Two gears sit side by side on one shaft and must be pushed apart round that shaft, so that together they fill the tooth gaps of a robot's wrist wheel. We need the spring for this. Two equal ones work together and should give at least 2 N·m between the gears.

Positions are from the shaft's axis. Each gear has a 3 mm pin at radius 9.7 mm. With the teeth of both gears in line the pins stand 52° apart, and the springs must pull them toward each other. In mesh they close by the backlash, 0.18 mm at 15 mm radius, and stand 51.3° apart. The gap between the gears is 1.8 mm for both springs. Inside is a hub of 14 mm diameter, and outside the tooth roots begin at 26 mm. The springs lie in grease and move only by the backlash once fitted. Each robot has three such gear pairs, so 1,800 springs a year.

The room is a flat ring, so the spring is a flat C with an eye at each end. Two of 0.8 mm fit the 1.8 mm gap. The ring is 24.4 mm outside and 14.4 mm inside, clear of tooth roots and hub, which leaves a band 5 mm wide.

The eyes stand 47.6° apart when free. On pins 51.3° apart each spring is spread by 2 x 9.7 x (sin 25.65° - sin 23.8°) = 0.57 mm. I estimate a pull of 127 N each, so the pair gives 2 x 127 x 0.0087 = 2.2 N·m. Eyes 48.4° apart would be spread by only 0.45 mm and pull with 100 N, and the pair's 1.74 N·m would miss the 2 N·m by 13%.

The springs are spread most when load on the wheel pushes the teeth into line, with the pins 52° apart. The pull is then 151 N, and opposite the slot a straight band would bend at 151 x 18.5 / 3.33 = 840 MPa. The tight curve adds a fifth at the inner edge, and with the direct pull it comes to about 1,050 MPa, which strip of 1,500 MPa tensile strength stands. Mild steel would stay bent, so the spring is hardened spring steel. It is laser cut from strip that is already hardened and tempered, so the spring stays flat and needs no heat treatment. The slot between the ends is 1.5 mm wide.

The part in FreeCAD (millimetres):

```python
"""Scissors spring."""

import math
import FreeCAD as App
import Part
from FreeCAD import Vector


def along(reach, angle):
    return reach * math.cos(math.radians(angle)), reach * math.sin(math.radians(angle))


SPRING_R = 9.7
SPRING_W = 5
SPRING_T = 0.8
SPRING_PIN_D = 3
EYE_ANGLE = 23.8

spring = Part.makeCylinder(SPRING_R + SPRING_W / 2, SPRING_T)
window = Part.makeCylinder(SPRING_R - SPRING_W / 2, SPRING_T)
holes = [Part.makeCylinder(SPRING_PIN_D / 2, SPRING_T, Vector(*along(SPRING_R, side * EYE_ANGLE), 0)) for side in (1, -1)]
gap = Part.makeBox(2 * SPRING_R, 1.5, SPRING_T, Vector(0, -0.75, 0))

for tool in [window, *holes, gap]:
    spring = spring.cut(tool)

result = spring.removeSplitter()
Part.show(result)
```
